Three spur gears run in the side of a robot's wrist. This part closes their room and holds one end of the middle gear's shaft.

Positions (x, z) in mm from the tilt axis, seen from the gears; depths from the joint face.
- Wrist body: 206 mm across, six M6 threads on a 184 mm circle, the first at 30°
- 8 mm dowels in the body at (−92, 0) and (46, −79.7)
- Middle shaft at (31.5, 36.2): its ball bearing, 22 mm across and 6 mm wide, lies wholly beyond the joint face and needs 0.5 mm of float. Load up to 290 N
- The other gears, at (0, 0) and (63, 0), have 16 mm hubs that end level with the joint face and must not rub
- Grease is pumped through the room from outside; flange sealant closes the joint
- The fixed wrist housing behind the body has a drilled mark at (−110.4, 11.6), for the tilt's zero
- Dust, splashes and knocks; 200 a year

The shaft's bearing must line up with its partner in the body, so this lid is also a bearing carrier and needs locating. One dowel fits a round hole. The other stands in a slot that points at the first, so the pair never binds.

I turn a plain disc from 6061-T6, 206 mm across to finish flush with the body, and mill the rest. It is light and needs no pattern.

The bearing sets the thickness. Its seat is 6.5 mm deep, with 1 mm of relief below, and 15 mm of plate leaves 7.5 mm closed behind it. The same thickness sinks the M6 heads by 6 mm and leaves 9 mm under them.

Two reliefs, 18 mm wide and 2 mm deep, clear the other hubs. Two M8 × 1 ports, far apart, let fresh grease push the old out. A drilled mark shows the tilt's zero.

The part in CadQuery (millimetres):

```python
"""Gear cover. The brief's x and z are x and y here; the joint face lies at z = -70 and looks toward +z, and the outside lies at z = -85."""

import math
import cadquery as cq

LEAD_IN = 0.5
SLOT_PLAY = 2  # a pilot or one dowel centres a joint; its other dowels stand in slots that point there, this much longer than wide
END_FLOAT = 0.5  # behind the free bearing of a shaft
MARK_D, MARK_DEPTH = 4, 2
CENTRE = (0, 0)
CLEAR = {6: 6.6}


def polar(radius, angle, about=CENTRE):
    return about[0] + radius * math.cos(math.radians(angle)), about[1] + radius * math.sin(math.radians(angle))


def bolt_circle(diameter, count, start=0, about=CENTRE):
    return [polar(diameter / 2, start + 360 * k / count, about) for k in range(count)]


BARREL_R = 103
FAR_Y = 70
FAR_COVER_Y = 85
SIDE_MODULE, SIDE_TEETH, SIDE_X = 1.5, 32, 63
IDLER_DISTANCE = SIDE_MODULE * SIDE_TEETH
IDLER_ANGLE = math.degrees(math.acos(SIDE_X / 2 / IDLER_DISTANCE))
IDLER = polar(IDLER_DISTANCE, IDLER_ANGLE)
FAR_HOLES, FAR_DOWELS = bolt_circle(184, 6, 30), [(-92, 0), polar(92, -60)]
BEND_MARK_ANGLE = 174
SIDE_PORTS = [(-28, 0), polar(21, -45, (SIDE_X, 0))]
DOWEL_D = 8

THICKNESS = FAR_COVER_Y - FAR_Y
joint_face = cq.Workplane("XY", origin=(0, 0, -FAR_Y))
outside = cq.Workplane("XY", origin=(0, 0, -FAR_COVER_Y))


def dowel_slot(spot, d, toward=CENTRE):
    turn = math.degrees(math.atan2(spot[1] - toward[1], spot[0] - toward[0]))
    return (
        cq.Workplane("XY")
        .box(d + SLOT_PLAY, d, 2 * THICKNESS)
        .edges("|Z")
        .fillet(d / 2 - 0.01)
        .rotate((0, 0, 0), (0, 0, 1), turn)
        .translate((spot[0], spot[1], -(FAR_Y + FAR_COVER_Y) / 2))
    )


cover = (
    cq.Workplane("XY", origin=(0, 0, -FAR_COVER_Y))
    .circle(BARREL_R)
    .extrude(THICKNESS)
    .edges("%CIRCLE")
    .chamfer(LEAD_IN)
)

# bearing of the idler
cover = (
    cover.copyWorkplane(joint_face)
    .pushPoints([IDLER])
    .hole(22, 6 + END_FLOAT)
    .faces(">Z")
    .edges(cq.selectors.RadiusNthSelector(0))
    .chamfer(LEAD_IN)
)

cover = (
    cover.copyWorkplane(joint_face)
    # relief under the bearing
    .pushPoints([IDLER])
    .hole(18, 7.5)
    # reliefs over the shafts
    .pushPoints([CENTRE, (SIDE_X, 0)])
    .hole(18, 2)
    # dowel
    .pushPoints(FAR_DOWELS[:1])
    .hole(DOWEL_D)
    # screws
    .pushPoints(FAR_HOLES)
    .hole(CLEAR[6])
    # grease ports
    .pushPoints(SIDE_PORTS)
    .hole(8)
)

cover = cover.cut(dowel_slot(FAR_DOWELS[1], DOWEL_D, FAR_DOWELS[0]))

# screw heads
cover = (
    cover.copyWorkplane(outside)
    .pushPoints(FAR_HOLES)
    .circle(11 / 2)
    .cutBlind(THICKNESS - 9)
)

# zero mark
cover = (
    cover.copyWorkplane(outside)
    .pushPoints([polar(BARREL_R - 4, BEND_MARK_ANGLE)])
    .circle(MARK_D / 2)
    .cutBlind(MARK_DEPTH)
)

result = cover
```
